- This part joins a driven wheel to its gear motor's shaft and turns in an outer bearing.
- Datum: the tyre's middle plane on the axis, outward positive.
- Shaft: 8 mm, from a 12 mm shoulder at -36 to its end at -9, with an M3 thread 8 mm deep in the end. A 3 mm wide key lies from -34.5 to -16.5 and reaches 5.2 mm from the axis.
- Bearing: 17 x 26 x 5 mm, from -20 to -15, inner ring 19.9 mm outside. It must come off with this part.
- Fixed screw heads on a 35 mm circle, 7.6 mm across, reach out to -11.8.
- Wheel: web from +6 to +10 with a 34 mm bore and three 4.5 mm holes on a 50 mm circle; inboard of it a 68 mm well. Nothing may pass +23.
- Loads: 5 N·m peak torque; 170 N radial at the datum.
- 200 a year, for dry rooms.

Every fit is concentric, so I turn the hub from 6061 bar in two set-ups and broach the keyway.

A 30 mm long bore takes the shaft and butts on its shoulder. The bore's floor lies at -6, 3 mm past the shaft's end, so a washer and end screw clamp the hub and not the shaft. A 22 mm recess from outside gives them room.

At 5 N·m the key pushes with about 1,090 N on at least 15 x 1.2 mm, or 60 MPa, well within 6061-T6.

The bearing is pressed on a 17.01 mm journal against a 19.5 mm collar, which touches only the inner ring. Behind the journal the sleeve drops to 16.6 mm, so the bearing slides on freely until its seat.

The 34 mm barrel starts at -10 and clears the screw heads by 1.8 mm. A 33.94 mm spigot centres the wheel, and a 60 mm flange, 7 mm thick, takes its three M4 screws.

The part in build123d (millimetres):

```python
"""Rear hub. Keyed and clamped to the motor's shaft. Its 6803 bearing is pressed on beforehand, and slides in and out of the housing with it."""

import math
from build123d import *

BASE = (Align.CENTER, Align.CENTER, Align.MIN)
TRAY_SHEET = 3
LEAD_IN = 0.4
TRACK = 328
RIM_W = 40
WEB_IN = 6
WHEEL_PCD, WHEEL_SCREWS = 50, 3
HUB_D, HUB_FLANGE_D, HUB_FLANGE_T, HUB_MOUTH, HUB_MOUTH_DEEP = 34, 60, 7, 24, 6
B608, B6803 = (8, 22, 7, 12.5), (17, 26, 5, 19.9)  # bore, outside, width, inner ring's outside
FRONT_SEAT = B608[1] - 0.01
REAR_JOURNAL = B6803[0] + 0.01
HIP_X = 125
MOTOR_SHAFT = 8
MOTOR_X = HIP_X - TRAY_SHEET
HOUSING_L = 25
BEARING_FLOAT = 1
REAR_SHOULDER = HIP_X + HOUSING_L - BEARING_FLOAT - TRACK / 2
SHAFT_L = 33
SHAFT_SHOULDER = 6
SHAFT_SHORT = 3
REAR_HUB_END = MOTOR_X + SHAFT_SHOULDER - TRACK / 2  # the end screw and its washer clamp the hub to the shaft's shoulder
REAR_HUB_FLOOR = MOTOR_X + SHAFT_L + SHAFT_SHORT - TRACK / 2
REAR_HUB_BACK = -10
REAR_COLLAR_D = 19.5
KEY_W = 3
KEYWAY_TO = 5.4


def chamfered(points):
    """An outline whose corners (r, z, c) are broken by c."""
    out = []
    for k, (r, z, *c) in enumerate(points):
        for other in (points[k - 1], points[(k + 1) % len(points)]) if c else ():
            step = c[0] / math.dist((r, z), other[:2])
            out.append((r + (other[0] - r) * step, z + (other[1] - z) * step))
        out += [] if c else [(r, z)]
    return out


def half_section(*points):
    """The half section of a turned piece, to be revolved about z."""
    with BuildSketch(Plane.XZ) as section:
        Polygon(*chamfered(points), align=None)
    return section.sketch


HUB_PILOT = HUB_D - 0.06
HUB_NOSE = [(HUB_PILOT / 2, RIM_W / 2, 1), (HUB_PILOT / 2, WEB_IN), (HUB_FLANGE_D / 2, WEB_IN, LEAD_IN), (HUB_FLANGE_D / 2, WEB_IN - HUB_FLANGE_T, LEAD_IN)]
HUB_THROAT = [(HUB_MOUTH / 2, RIM_W / 2, 1), (HUB_MOUTH / 2, RIM_W / 2 - HUB_MOUTH_DEEP), (FRONT_SEAT / 2, RIM_W / 2 - HUB_MOUTH_DEEP, LEAD_IN)]
SEAT_START = REAR_SHOULDER - B6803[2] - 1
REAR_HUB_SLEEVE = [(B6803[0] / 2 - 0.2, REAR_HUB_END, 0.6), (B6803[0] / 2 - 0.2, SEAT_START - 1), (REAR_JOURNAL / 2, SEAT_START), (REAR_JOURNAL / 2, REAR_SHOULDER),
                   (REAR_COLLAR_D / 2, REAR_SHOULDER), (REAR_COLLAR_D / 2, REAR_HUB_BACK), (HUB_D / 2, REAR_HUB_BACK, LEAD_IN), (HUB_D / 2, WEB_IN - HUB_FLANGE_T)]
REAR_HUB_HOLLOW = [*HUB_THROAT, (FRONT_SEAT / 2, REAR_HUB_FLOOR), (MOTOR_SHAFT / 2, REAR_HUB_FLOOR)]

with BuildPart() as hub:
    revolve(half_section(*HUB_NOSE, *REAR_HUB_SLEEVE[::-1], (MOTOR_SHAFT / 2, REAR_HUB_END, LEAD_IN), *REAR_HUB_HOLLOW[::-1]), Axis.Z)
    with PolarLocations(WHEEL_PCD / 2, WHEEL_SCREWS):
        Hole(4 / 2)
    with Locations((KEYWAY_TO / 2, 0, REAR_HUB_END)):
        Box(KEYWAY_TO, KEY_W, REAR_HUB_FLOOR - REAR_HUB_END, align=BASE, mode=Mode.SUBTRACT)

result = hub.part
```
